- One sheet of the stack that leads the magnets' flux in a 1 kW servo motor's stator. The stack is 50 mm long and bears twelve coils.
- Inside it turns an eight-pole rotor, 78.4 mm across, at up to 3000 rpm.
- Outside it sits in an aluminium tube bored to 120 mm. The tube alone must hold the stack, up to 150 °C.
- Each coil has 130 turns of wire, 0.49 mm over its enamel, on a plastic former about 1.35 mm thick on every side. A needle 1.6 mm wide lays the wire from the bore.
- Each coil encloses a peak flux of 0.82 mWb without current; half returns each way round the outside.
- Needed: sheets for 12,000 stacks a year, well over a million.

Flux alternates at 200 Hz at top speed, so the iron is 0.5 mm M400-50A sheet, a hundred to the stack. A progressive die pierces slots and bore, then blanks the ring.

- Bore 79.6 mm: a 0.6 mm gap to the rotor.
- Teeth 10.5 mm wide: 0.82 mWb over 10.5 x 48.5 mm of iron is 1.6 T, just short of saturation.
- Yoke 7.5 mm at its narrowest, behind the slot: it carries most when the gap between two poles passes the slot, 0.58 of a coil's peak flux. That 0.47 mWb gives about 1.3 T, which leaves room for the coil's own field.
- Slot: 9.5 mm along the tooth between shoe and yoke. The former takes 2.7, and the 6.8 left holds the wire in a wedge that follows the slot.
- Slot mouth 3 mm: the needle passes with 0.7 on each side.
- Outside 120.2 mm: 0.2 of interference. Aluminium outgrows steel by 11.5e-6 per kelvin, so the grip lasts to about 165 °C.

CAD program (CadQuery, mm):

```python
"""Stator lamination."""

import math
import cadquery as cq

SHEET_T = 0.5
STATOR_D, STATOR_SHRINK, STATOR_BORE = 120, 0.2, 79.6  # the frame keeps its grip up to 165 C
TEETH, TOOTH_W, SHOE_R, YOKE_R, SLOT_MOUTH, SLOT_CORNER = 12, 10.5, 41.7, 51.2, 3, 0.4
SLOT_FLOOR_R = 52.6  # flat between the insulators' legs; the yoke is narrowest behind it


def polar(radius, degrees):
    return radius * math.cos(math.radians(degrees)), radius * math.sin(math.radians(degrees))


def turned_by(points, degrees):
    c, s = polar(1, degrees)
    return [(x * c - y * s, x * s + y * c) for x, y in points]


def slot_points():
    """One winding slot, centred on the x axis."""
    half = 180 / TEETH
    c, s = polar(1, half)
    shoe = (SHOE_R * s - SLOT_MOUTH / 2) / c
    floor = (SLOT_FLOOR_R - YOKE_R * c) / s
    flank = turned_by([(SHOE_R, shoe), (SHOE_R, TOOTH_W / 2), (YOKE_R, TOOTH_W / 2), (YOKE_R, floor)], -half)
    side = [(STATOR_BORE / 2 - 1.5, -SLOT_MOUTH / 2), *flank]
    return side + [(x, -y) for x, y in side[::-1]]


# every corner is rounded except those at the mouth and the floor
slot = (
    cq.Workplane("XY")
    .polyline(slot_points())
    .close()
    .extrude(SHEET_T)
    .edges("|Z and (not (<X or >X))")
    .fillet(SLOT_CORNER)
)

lamination = (
    cq.Workplane("XY")
    .circle((STATOR_D + STATOR_SHRINK) / 2)
    .circle(STATOR_BORE / 2)
    .extrude(SHEET_T)
)
for i in range(TEETH):
    lamination = lamination.cut(slot.rotate((0, 0, 0), (0, 0, 1), (i + 0.5) * 360 / TEETH))

result = lamination
```
